Design the floor of an 18 kg robotic mower; it carries everything. In mm: x from the middle, y rearward from the drive axle, z from the lawn.
- Drive units: axle z 110, faces x ±163, spigot 61, four 4.2 screws in a 54 square.
- Casters: (±120, −400), touching the lawn at y −375; bushes 10 across, flanges at z 102 and 121; a Hall board above each.
- Cutter axis y −204: cup 88 across, rods 10 at x ±62, drum screws on a 114 circle, 608 bearing 66 ahead, bellows below. Its shield, radius 161, rises to z 84.
- Battery 200 x 92 x 65 at y −82, strapped; boards 230 x 64 at y 65 and 62 x 104 at (113, −214); two wire coils at (±50, −401).
- Handle: screws x ±70, z 84 and 126, y 117; 180 N. The lead of its touch electrode enters at x 70, z 105, through a grommet in a 10 hole.
- Cover: screwed down at z 152 on a foam ring.
Weight acts 100 ahead of the axle. Rainproof; 20,000 a year.

One moulding in PA6-GF30 holds both drive seats, the caster towers and the cutter's seats in line with each other, and has no seams of its own to seal.

The floor follows the shield. It lies at z 102 over casters and cutter, and at 88 under the battery, still above the raised shield. Only behind y −40, where the shield ends, does it drop to 72 and make room for the main board.

On level ground the casters carry 177 × 100 / 375 = 47 N. At the step ahead of the battery that bends the tub with 47 × 0.24 = 11 N m. The 4 mm floor and 48 mm sides have a section modulus of about 5,300 mm³, so the stress is only 2 MPa. Walls are thus set by moulding and knocks, and low ribs stiffen the front deck.

The sides have 1.5 degrees of draft. Slides form the drive and handle seats. A groove round the rim holds the foam ring, and four moulded pegs centre the cover.

The part in FreeCAD (millimetres):

```python
"""Chassis tub."""

import math
import FreeCAD as App
import Part
from FreeCAD import Vector

TRAY_WALL = 2.5
AXLE_Z = 110
GEARMOTOR_X = 163
HOUSING_BOLT = 27
HOUSING_SPIGOT = 61
B608 = (8, 22, 7, 12.5)
TUB_HALF, TUB_Y, TUB_R, TUB_WALL, TUB_DRAFT = 152, (-425, 106), 40, 4, 1.5
RIM_Z, DECK_Z, BAY_Z, BAY_Y, TROUGH_Z, TROUGH_Y = 150, 102, 88, -133.5, 72, -40
FLOOR_Z = DECK_Z + TUB_WALL
SEAL_GROOVE = 4.6
SEAL_DEEP = 2.2
FLANGE_W = 4.6
EAR_X, EAR_Y = TUB_HALF + 10, (TUB_Y[0] - 10, TUB_Y[1] + 10)
RIM_SCREWS = [*[(s * EAR_X, y) for s in (1, -1) for y in (-375, -235, -95, 48)], *[(x, y) for y in EAR_Y for x in (-38, 38)]]
COVER_Z = RIM_Z + SEAL_DEEP
COVER_WALL = 3.5
BATTERY_Y = -82
BATTERY_SIZE = (200, 92, 65)
BATTERY_Z = BAY_Z + TUB_WALL + 3
STRAP_Z = 106
STRAP_SCREW_X = 114
HANDLE_X, HANDLE_Y, HANDLE_Z, HANDLE_BOLT = 70, TUB_Y[1] + 11, 105, 21
COILS = [(50, -401), (-50, -401)]
COIL_D = 12
CASTERS = [(120, -400), (-120, -400)]
BUSH = (8, 10, 7.5, 15, 1)
TOWER_D = 17
TOWER_Z = 121
CAP_SKIRT = 4
BLADE_Y = -204
CUP_R = 44
ROD_X = 62
ROD_D = 10
ROD_Z = (FLOOR_Z, 183.5)
ROD_SEAT = 5.5
CUP_PLAY = 1.2
DRUM_Z = (117.5, 184)
DRUM_PCD = 114
COLLAR_R = 48
COLLAR_HIGH = 5
MODULE = 1
GEAR_TEETH = 120
PINION_TEETH = 12
SCREW_Z = (116, 183.5)
SCREW_OFF = MODULE * (GEAR_TEETH + PINION_TEETH) / 2
MAIN_AT = (0, 65, TROUGH_Z + TUB_WALL + 14)
MAIN_HOLES = [*[(x, y) for x in (-110, 110) for y in (-16, 16)], (0, -27), (-21, 16), (44, 16)]
DRIVER_AT = (113, -214, FLOOR_Z + 10)
DRIVER_HOLES = [(x, y) for x in (-26, 26) for y in (-47, 47)]
LIFT_Z = COVER_Z
LIFT_HOLES = [(-10, 8), (10, 8)]
LIFT_AT, STAND_D = [(x, y + 16, LIFT_Z) for x, y in CASTERS], 9
PEGS, PEG_D = [(-EAR_X, BLADE_Y), (EAR_X, BLADE_Y), *[(0, y) for y in EAR_Y]], 5  # in slots of the cover that point at the cutter's axis, they centre the cover on it
SIGNAL_D = 1.4
SHEATH_D = 3.5
GROMMETS = {"Grommet": (12, COVER_WALL, 4, SIGNAL_D), "Tray grommet": (20, TRAY_WALL, 4, SHEATH_D), "Handle grommet": (10, TUB_WALL, 1, SIGNAL_D)}  # hole, wall, ways, their size
SEAT_GRIP = 0.09
CORNER_R, ROOT_R = 2, 1  # radii inside the corner between two walls, and at the root of a tall rib, a boss or a flange
PILOT = {2.9: 2.3, 3.5: 2.7, 4.2: 3.3}  # cored holes for thread-forming screws


def slope(degrees):
    return math.tan(math.radians(degrees))


def post(d, z0, z1, draft=0.0):
    """A round post or hole, d across at z0, that narrows toward z1."""
    base, high = Vector(0, 0, min(z0, z1)), abs(z1 - z0)
    if not draft:
        return Part.makeCylinder(d / 2, high, base)
    end = d / 2 - high * slope(draft)
    if z1 > z0:
        return Part.makeCone(d / 2, end, high, base)
    return Part.makeCone(end, d / 2, high, base)


def outline(points):
    return Part.Face(Part.makePolygon([*points, points[0]]))


def oblong(w, l, z, r=0):
    """The wire of a rectangle at height z, its corners rounded by r."""
    x, y = w / 2, l / 2
    if not r:
        return Part.makePolygon([Vector(-x, -y, z), Vector(x, -y, z), Vector(x, y, z), Vector(-x, y, z), Vector(-x, -y, z)])
    centres = [(x - r, y - r), (r - x, y - r), (r - x, r - y), (x - r, r - y)]
    arcs = [Part.makeCircle(r, Vector(a, b, z), Vector(0, 0, 1), 90 * k, 90 * k + 90) for k, (a, b) in enumerate(centres)]
    edges = []
    for arc, following in zip(arcs, arcs[1:] + arcs[:1]):
        edges += [arc, Part.makeLine(arc.valueAt(arc.LastParameter), following.valueAt(following.FirstParameter))]
    return Part.Wire(edges)


def pad(w, l, z0, z1, draft=0.0, r=0):
    """A block, rib or pocket, w by l at z0, that narrows toward z1."""
    if not draft:
        return Part.Face(oblong(w, l, z0, r)).extrude(Vector(0, 0, z1 - z0))
    d = abs(z1 - z0) * slope(draft)
    return Part.makeLoft([oblong(w, l, z0, r), oblong(w - 2 * d, l - 2 * d, z1, r - d if r else 0)], True, True)


def turned(points):
    """A section of (radius, z) points, revolved about z."""
    return outline([Vector(r, 0, z) for r, z in points]).revolve(Vector(0, 0, 0), Vector(0, 0, 1), 360)


def across(points, x0, x1):
    """A section of (y, z) points, extruded from x0 to x1."""
    return outline([Vector(x0, y, z) for y, z in points]).extrude(Vector(x1 - x0, 0, 0))


def boss(screw, top, root):
    """A boss for a thread-forming screw, from its face at top to its root, with the cored hole."""
    return post(2.2 * screw + 2 * abs(top - root) * slope(0.7), root, top, 0.7).cut(post(PILOT[screw], top, root))


def ring_of(pcd, count, start=45):
    return [(pcd / 2 * math.cos(a), pcd / 2 * math.sin(a)) for a in (math.radians(start + 360 * k / count) for k in range(count))]


def facing(at, z_dir):
    x, z = Vector(0, 0, -1) if z_dir[0] else Vector(1, 0, 0), Vector(*z_dir)
    return App.Placement(Vector(*at), App.Rotation(x, z.cross(x), z, "ZXY"))


def laid(shape, places):
    """Copies of the shape, one in each place; a place is a point (x, y) or a frame."""
    frames = [p if isinstance(p, App.Placement) else App.Placement(Vector(p[0], p[1], 0), App.Rotation()) for p in places]
    return [shape.transformed(frame.toMatrix()) for frame in frames]


def nearest(edges, spot):
    return min(edges, key=lambda e: e.CenterOfMass.distanceToPoint(spot))


def roots(shape, z):
    """The edges along which something stands on, or hangs from, the flat face at height z."""
    flats = [f for f in shape.Faces if isinstance(f.Surface, Part.Plane) and abs(f.Surface.Axis.z) > 0.9999 and abs(f.CenterOfMass.z - z) < 0.01]
    return [e for f in flats for wire in f.Wires if not wire.isSame(f.OuterWire) for e in wire.Edges]


def round_roots(shape, z):
    """Those of the roots that are full circles, smaller than the drum's seat."""
    return [e for e in roots(shape, z) if len(e.Vertexes) == 1 and e.Curve.Radius < COLLAR_R]


TUB_MID, TUB_LONG = sum(TUB_Y) / 2, TUB_Y[1] - TUB_Y[0]
SCREW_AT = (0, BLADE_Y - SCREW_OFF)
DRUM_SCREWS = [(x, BLADE_Y + y) for x, y in ring_of(DRUM_PCD, 4)]
HOUSING_BOLTS = [(a * HOUSING_BOLT, b * HOUSING_BOLT) for a in (1, -1) for b in (1, -1)]
HANDLE_BOLTS = [(a * HANDLE_X, HANDLE_Z + b * HANDLE_BOLT) for a in (1, -1) for b in (1, -1)]


def axle(side):
    """The frame of a drive unit: z points outward along the axle, x down."""
    return facing((0, 0, AXLE_Z), (side, 0, 0))


def rim_block(grow, z0, z1, draft=0.0):
    """The tub's outline at its rim, grown all round, drawn from z0 to z1."""
    return pad(2 * (TUB_HALF + grow), TUB_LONG + 2 * grow, z0, z1, draft, TUB_R + grow).translated(Vector(0, TUB_MID, 0))


def rim_band(inner, outer, z0, z1):
    return rim_block(outer, z0, z1).cut(rim_block(inner, z0, z1))


def ear(x, y):
    """Where a rim screw stands; y of that frame points at the tub."""
    angle = 90 * math.copysign(1, x) if abs(x) > TUB_HALF else 90 + 90 * math.copysign(1, y)
    return App.Placement(Vector(x, y, 0), App.Rotation(Vector(0, 0, 1), angle))


def tub_form(inset):
    steps = [(BAY_Y, DECK_Z), (BAY_Y + 0.5, BAY_Z), (TROUGH_Y, BAY_Z), (TROUGH_Y + 1, TROUGH_Z)]
    hollow, edge = CORNER_R + inset, CORNER_R + TUB_WALL - inset
    form = rim_block(-inset, RIM_Z, TROUGH_Z + inset, TUB_DRAFT)
    below = [(y + inset, z + inset) for y, z in [(-500, DECK_Z), *steps, (-500, TROUGH_Z - 10)]]
    form = form.cut(across(below, -200, 200)).removeSplitter()
    for (y, z), r in zip(steps, (hollow, edge + 0.5) * 2):
        form = form.makeFillet(r, [nearest(form.Edges, Vector(0, y + inset, z + inset))])
    return form.makeFillet(edge, [nearest(form.Edges, Vector(0, TUB_Y[1], TROUGH_Z))])  # it runs on all round the underside


def lift_stands():
    return [(x + u, y + v) for x, y, _ in LIFT_AT for u, v in LIFT_HOLES]


def housing_seat():
    """The seat of a drive unit; each post is turned so that its seam lies inside its neighbour."""
    origin, axis = Vector(0, 0, 0), Vector(0, 0, 1)
    spigot = post(HOUSING_SPIGOT + 7.6, TUB_HALF - 3, GEARMOTOR_X, 0.5).rotated(origin, axis, 45)
    bolt = post(11, TUB_HALF - 3, GEARMOTOR_X, 0.5)
    bolts = [bolt.rotated(origin, axis, math.degrees(math.atan2(-y, -x))).translated(Vector(x, y, 0)) for x, y in HOUSING_BOLTS]
    return spigot.multiFuse(bolts).removeSplitter()


def tub_outside():
    seats = laid(housing_seat(), [axle(s) for s in (1, -1)])
    seats += laid(post(10, TUB_Y[1] - 3, HANDLE_Y, 0.7), [facing((x, 0, z), (0, 1, 0)) for x, z in HANDLE_BOLTS])

    form = tub_form(0).fuse(rim_block(FLANGE_W, RIM_Z, RIM_Z - 3)).removeSplitter()
    form = form.makeFillet(ROOT_R, roots(form, RIM_Z - 3))
    form = form.multiFuse(seats).removeSplitter()

    # the edges where the seats meet the tub's walls
    all_seats, feet = Part.makeCompound(seats), []
    for e in form.Edges:
        box = e.BoundBox
        if max(-box.XMin, box.XMax) < TUB_HALF + 1 and box.YMax < TUB_Y[1] + 1:
            middle = Part.Vertex(e.valueAt((e.FirstParameter + e.LastParameter) / 2))
            if all_seats.distToShape(middle)[0] < 0.01:
                feet.append(e)
    form = form.makeFillet(ROOT_R, feet)

    added = [rim_band(-TUB_WALL, -2, RIM_Z, COVER_Z), rim_band(SEAL_GROOVE - 2, FLANGE_W, RIM_Z, COVER_Z)]  # the seal's groove
    lug = post(9.4, RIM_Z, RIM_Z - 15, 1).multiFuse([
        post(9.4, RIM_Z, COVER_Z),
        pad(3, 10, RIM_Z, RIM_Z - 14, 1).translated(Vector(0, 7, 0)),
    ]).removeSplitter()
    added += laid(lug, [ear(*at) for at in RIM_SCREWS])
    peg = turned([(0, RIM_Z), (4, RIM_Z), (4, COVER_Z), (PEG_D / 2, COVER_Z), (PEG_D / 2 - 0.04, COVER_Z + 4), (PEG_D / 2 - 1, COVER_Z + 6), (0, COVER_Z + 6)])
    peg = pad(9.4, 12, RIM_Z, RIM_Z - 3, r=2).translated(Vector(0, 1.5, 0)).fuse(peg).removeSplitter()
    added += laid(peg, [ear(*at) for at in PEGS])
    added += laid(post(2 * COLLAR_R, DECK_Z, DECK_Z - COLLAR_HIGH, 0.5), [(0, BLADE_Y)])  # seat of the bellows
    form = form.multiFuse(added).removeSplitter()
    return form.cut(laid(post(PILOT[4.2], COVER_Z, COVER_Z - 14.5), [ear(*at) for at in RIM_SCREWS])).removeSplitter()


def rod_seats(z0, z1):
    """The left rod stands in round seats; the right one may shift across in its own, and follows its bush."""
    return [
        post(ROD_D + 0.06, z0, z1).translated(Vector(ROD_X, 0, 0)),
        pad(ROD_D + 1, ROD_D + 0.06, z0, z1, r=4.9).translated(Vector(-ROD_X, 0, 0)),
    ]


def tub_fittings():
    """What stands on the floor inside the tub."""
    floor, bay, back = TROUGH_Z + TUB_WALL, BAY_Z + TUB_WALL, BATTERY_Y + BATTERY_SIZE[1] / 2
    fittings = laid(pad(2 * TUB_HALF - 4, 3, DECK_Z - 1, FLOOR_Z + 6, 1), [(0, y) for y in (-356, -300, BAY_Y + 2)])  # ribs across the deck
    fittings += laid(pad(3, BAY_Y - TUB_Y[0], DECK_Z, FLOOR_Z + 5, 1), [(x, (TUB_Y[0] + BAY_Y + 4) / 2) for x in (-70, 70)])

    rod_posts = laid(post(ROD_D + 7.5, DECK_Z, ROD_Z[0] + ROD_SEAT, 1), [(ROD_X, 0), (-ROD_X, 0)])
    for rod_post, hole in zip(rod_posts, rod_seats(ROD_Z[0], ROD_Z[0] + ROD_SEAT)):
        fittings += laid(rod_post.cut(hole), [(0, BLADE_Y)])

    seat, low = (B608[1] - SEAT_GRIP) / 2, SCREW_Z[0] - B608[2]
    bearing = turned([(0, FLOOR_Z), (seat - 2, FLOOR_Z), (seat - 1.9, low), (seat, low), (seat, SCREW_Z[0] - 0.5), (seat + 0.5, SCREW_Z[0]), (0, SCREW_Z[0])])
    fittings += laid(post(B608[1] + 6.4, DECK_Z, SCREW_Z[0], 0.5).cut(bearing), [SCREW_AT])

    for x, y in CASTERS:
        fittings += laid(pad(22, 3, DECK_Z, TOWER_Z - CAP_SKIRT - 1, 0.7), [(x * 1.15, y), (x * 0.85, y)])
        fittings += laid(pad(3, 22, DECK_Z, TOWER_Z - CAP_SKIRT - 1, 0.7), [(x, y - 17)])
    coil = post(COIL_D + 5, DECK_Z, FLOOR_Z + 12, 0.5).cut(post(COIL_D + 0.4, FLOOR_Z + 12, FLOOR_Z, 0.5))
    fittings += laid(coil, COILS)
    fittings += laid(boss(4.2, DRUM_Z[0], FLOOR_Z - 1), DRUM_SCREWS)
    for (x, y, z), holes, root in ((MAIN_AT, MAIN_HOLES, floor), (DRIVER_AT, DRIVER_HOLES, FLOOR_Z)):
        fittings += laid(boss(2.9, z, root - 0.5), [(x + u, y + v) for u, v in holes])
    for x in (-80, -30, 30, 80):
        fittings += laid(pad(3.2, BATTERY_SIZE[1] + 4, floor - 1, BATTERY_Z, 0.6), [(x, BATTERY_Y - 1)])  # the battery lies on these
        fittings += laid(pad(3.2, 6.4, floor - 1, BATTERY_Z + 12, 0.6), [(x, back + 3.2)])
    fittings += laid(pad(3.6, 14, bay - 1, BATTERY_Z + 10, 0.5), [(s * (BATTERY_SIZE[0] / 2 + 2), BATTERY_Y + v) for s in (1, -1) for v in (-28, 28)])
    fittings += laid(boss(4.2, STRAP_Z, bay - 1), [(s * STRAP_SCREW_X, BATTERY_Y) for s in (1, -1)])
    return fittings[0].multiFuse(fittings[1:]).removeSplitter()


def tub_room():
    room = tub_form(TUB_WALL)
    room = room.cut(post(2 * COLLAR_R, DECK_Z, DRUM_Z[0], 0.5).translated(Vector(0, BLADE_Y, 0))).removeSplitter()  # seat of the drum
    room = room.makeFillet(CORNER_R, roots(room, FLOOR_Z))
    room = room.cut(laid(post(TOWER_D + 0.3, DECK_Z, TOWER_Z, 0.5), CASTERS)).removeSplitter()
    room = room.makeFillet(ROOT_R, round_roots(room, FLOOR_Z))
    room = room.cut(tub_fittings()).removeSplitter()
    return room.makeFillet(ROOT_R, round_roots(room, FLOOR_Z))


def tub_bores():
    """Through the floor: what the upper half forms, and what the lower half forms."""
    seat, deep = (BUSH[1] - SEAT_GRIP) / 2, BUSH[2] - BUSH[4] + 0.3
    low, high = DECK_Z + deep, TOWER_Z - deep
    upper = laid(post(2 * (CUP_R + CUP_PLAY), DRUM_Z[0], DECK_Z - COLLAR_HIGH, 0.5), [(0, BLADE_Y)])
    upper += laid(turned([(0, low), (seat - 0.4, low), (seat - 0.3, high), (seat, high), (seat, TOWER_Z - 0.4), (seat + 0.4, TOWER_Z), (0, TOWER_Z)]), CASTERS)
    lower = laid(turned([(0, DECK_Z), (seat + 0.4, DECK_Z), (seat, DECK_Z + 0.4), (seat, low), (0, low)]), CASTERS)
    return upper + lower


def tub_side_holes():
    """What the slides form: the bores for the drive units, the screw holes, and the way for the handle's lead."""
    drive = [
        post(HOUSING_SPIGOT + 0.4, GEARMOTOR_X, TUB_HALF - 8, 0.6),
        post(HOUSING_SPIGOT + 4.2, GEARMOTOR_X, GEARMOTOR_X - 1.2),  # for the O-ring
        *laid(post(PILOT[4.2], GEARMOTOR_X, GEARMOTOR_X - 13), HOUSING_BOLTS),
    ]
    holes = [hole for shape in drive for hole in laid(shape, [axle(s) for s in (1, -1)])]
    holes += laid(post(PILOT[4.2], HANDLE_Y, HANDLE_Y - 13), [facing((x, 0, z), (0, 1, 0)) for x, z in HANDLE_BOLTS])
    holes += laid(post(GROMMETS["Handle grommet"][0] + 0.1, TUB_Y[1], TUB_Y[1] - 7, 0.6), [facing((HANDLE_X, 0, HANDLE_Z), (0, 1, 0))])
    return holes


def stand_holes():
    """The screw holes of the lift's stands, and their cores from below."""
    return laid(post(PILOT[2.9], LIFT_Z, LIFT_Z - 9.5), lift_stands()) + laid(post(4.6, DECK_Z, LIFT_Z - 12, 0.7), lift_stands())


tub = tub_outside().cut(tub_room()).removeSplitter()

# the lift's stands rise from the deck to the cover
tub = tub.multiFuse(laid(post(STAND_D, DECK_Z, LIFT_Z, 1), lift_stands())).removeSplitter()
stand_roots = [
    e for e in tub.Edges
    if len(e.Vertexes) == 1 and any(e.CenterOfMass.distanceToPoint(Vector(x, y, FLOOR_Z)) < 0.01 for x, y in lift_stands())
]
tub = tub.makeFillet(ROOT_R, stand_roots)

tub = tub.cut([*tub_bores(), *tub_side_holes(), *stand_holes()]).removeSplitter()

result = tub
Part.show(result)
```
